Where the boom of a demolition machine hinges on its turret, a sleeve welded through the boom must hold two bearing bushes. One per machine, twelve a year.

Everything is symmetrical about the boom's middle plane:
- The boom's side plates stand from 45 to 55 mm on each side and will be welded round your part. Their ends have a radius of 72 mm.
- Each bush is pressed in from an end. Its seat is 75 mm in diameter and 40 mm long, and its lip is 3 mm thick.
- The turret's thrust faces are at 63.5 mm, and 0.5 mm of play is wanted on each side.
- A dust seal of 95 mm outside diameter is squeezed between your end face and the thrust face.

The pivot takes up to 250 kN across its axis. It must be greased from outside. Welding will distort whatever you draw, so allow for that.

The length follows from the thrust faces: 63.5 − 0.5 − 3 = 60 mm to each side, so 120 mm overall when finished.

The seal sets the outside. It needs a flat face beyond 95 mm, and a 100 mm sleeve with 0.5 mm chamfers gives 99 mm. With a 75 mm bore the wall is 12.5 mm. Each 10 mm side plate then bears on it with 125,000 / (100 × 10) = 125 MPa, which S355 carries.

I turn it from thick S355 tube, which welds well to the boom. The bore is finished only after welding, in one line through both ends, so the two bushes stay true to each other. The weld pulls the end faces out of true as well, and a sleeve welded in at its finished sizes would have nothing left to cut. So the program draws the blank, with 2 mm more on each of these faces: a bore of 71 mm and a length of 124 mm. After welding it is bored to 75 mm H7, and both ends are faced to 60 mm from the middle plane in the same setting; leads and chamfers come last. A 1 mm lead at each end starts the bushes.

The bushes fill 40 mm from each end, and the 40 mm left between them is the grease chamber. One hole leads into its middle, for a nipple. It is drilled 9 mm and tapped M10 × 1; the program draws the thread's outside diameter. The sleeve is welded in with this hole facing away from the boom, out between the round ends of the side plates, where a grease gun reaches it.

CAD program (OpenSCAD, mm):

```openscad
// Foot boss, as the blank that is welded in. Its finished ends will lie at z = 0 and z = 120,
// and the boom's middle plane at z = 60. The nipple's hole points to -x, away from the boom.

$fn = 180;

eps = 0.01;

END_PLAY = 0.5;
STOCK = 2;  // on the bore's wall and on each end, cut away after welding
LIP = 2.5;
BUSH_D = 75;
BOSS_D = 100;
BUSH_LIP = 3;
FORK = 66;
BOSS_HALF = FORK - LIP - END_PLAY - BUSH_LIP;
NIPPLE_D = 10;

// A plain tube with its stock, from the finished sizes. Leads and chamfers are cut last.
module boss(d, bore, half) {
    blank_bore = bore - 2 * STOCK;
    length = 2 * half + 2 * STOCK;
    translate([0, 0, -STOCK])
        difference() {
            cylinder(d = d, h = length);
            translate([0, 0, -eps])
                cylinder(d = blank_bore, h = length + 2 * eps);
        }
}

difference() {
    boss(BOSS_D, BUSH_D, BOSS_HALF);
    translate([0, 0, BOSS_HALF])
        rotate([0, -90, 0])
            cylinder(d = NIPPLE_D, h = BOSS_D);
}
```
